A dusty cutting shop will find every gap in our flipper's cabinets. Design what the cover's gasket presses on.

The front opening is bordered by four separate pieces whose faces lie in one plane: a rail below (z = 140 to 220) and a post (within 50 mm of its centreline), both with edges rounded by 19 mm, an end wall's 4.8 mm edge at 771 to 776 mm from that centreline, and a 35 mm deep lip under a roof that rises at 9.3° toward the post, from z = 414 at 780 mm.

The cover reaches from 17 to 779 mm and from z = 188 to 9 mm under the roof. Its foam strip is 20 mm wide, runs along the cover's edge and is squeezed from 4 to 2.8 mm. At z = 200, M6 screws pass at 100, 402 and 704 mm, and 5 mm pins at 250 and 550 mm. Two cabinets a machine, 80 a year.

Foam squeezed by only 1.2 mm won't seal over the joints between four welded pieces. A single flat ring covers them all and gives the foam one unbroken land.

The ring is laser-cut in one piece from 2.66 mm S235 and seal-welded to rail, post, end wall and lip. It follows the cover's outline, so the foam strip lies on it all the way round. At 26 mm wide it is 6 mm wider than the foam, all of it on the inside. Where a cover hangs off toward the outside, the foam overhangs the ring by as much: 1 mm off still leaves 19 of its 20 mm on the land.

Each side finds metal behind it: the lower band lies on the rail's flat from z = 188 to 201, and the inner one on the post's from 17 to 31 mm. Three 6.6 mm holes pass the screws and two 5.5 mm holes the pins.

The ring alone would hide three leaks without closing them. Where the end wall and the post stand on the rail, and where roof and lip end at the post, the 19 mm rounding leaves a notch of about 77 mm² behind the ring, open from outside to the cabinet. So each is closed with a steel filler, welded tight and ground flush with the faces, before the ring goes on.

The fillers are alike, three a cabinet and 240 a year: laser-cut from 19 mm plate, with two 11 mm sides and a hollow of 19 mm radius. Weld fills the notch's thin ends, which are less than 2 mm deep. One filler starts flush with the end wall's outside, one lies under the post from 12 to 31 mm, and one reaches down from the roof's top, its lower 10 mm behind the ring. The ring's seal weld runs on across all three.

The model, in CadQuery:

```python
"""Cabinet rim. Seal-welded to lip, end wall, rail and post: one flat land for the gasket.
The three notches at the rounded edges of rail and post are filled flush before it goes on.

Drawn lying flat: x runs from the post's centreline, negative toward the end wall, y is the brief's z, and the ring's back lies on z = 0.
"""

import math
import cadquery as cq

T3 = 2.66
CLEAR = {5: 5.5, 6: 6.6, 8: 9, 10: 11, 12: 13.5, 16: 17.5}  # clearance holes
CAB_X = -780
CAB_Z = 414
CAB_SLOPE = 9.3
COVER_LOW, COVER_END, COVER_DROP = 188, -17, 9
COVER_SCREWS = [(-402 + 302 * k, 200) for k in (-1, 0, 1)]
COVER_PINS, COVER_PIN = [(-550, 200), (-250, 200)], (5, 20, 2)  # the cover hangs on them; diameter, length, and how far they stand out
RIM_W = 26


def cos(degrees):
    return math.cos(math.radians(degrees))


def tan(degrees):
    return math.tan(math.radians(degrees))


def roof_z(x):
    """Height of the cabinet's roof."""
    return CAB_Z + (x - CAB_X) * tan(CAB_SLOPE)


def cover_plate(thickness, inset=0):
    left, right, low, drop = CAB_X + 1 + inset, COVER_END - inset, COVER_LOW + inset, COVER_DROP + inset / cos(CAB_SLOPE)
    return (
        cq.Workplane("XY")
        .polyline([(left, low), (right, low), (right, roof_z(right) - drop), (left, roof_z(left) - drop)])
        .close()
        .extrude(thickness)
        .edges("|Z")
        .edges(">Y")
        .fillet(4 if inset else 20)
    )


width = RIM_W
thickness = T3

screw_holes = cq.Workplane("XY").pushPoints(COVER_SCREWS).circle(CLEAR[6] / 2).extrude(thickness)
pin_holes = cq.Workplane("XY").pushPoints(COVER_PINS).circle(CLEAR[COVER_PIN[0]] / 2).extrude(thickness)

band = (
    cover_plate(thickness)
    .cut(cover_plate(thickness, width))
    .cut(screw_holes)
    .cut(pin_holes)
)

result = band
```
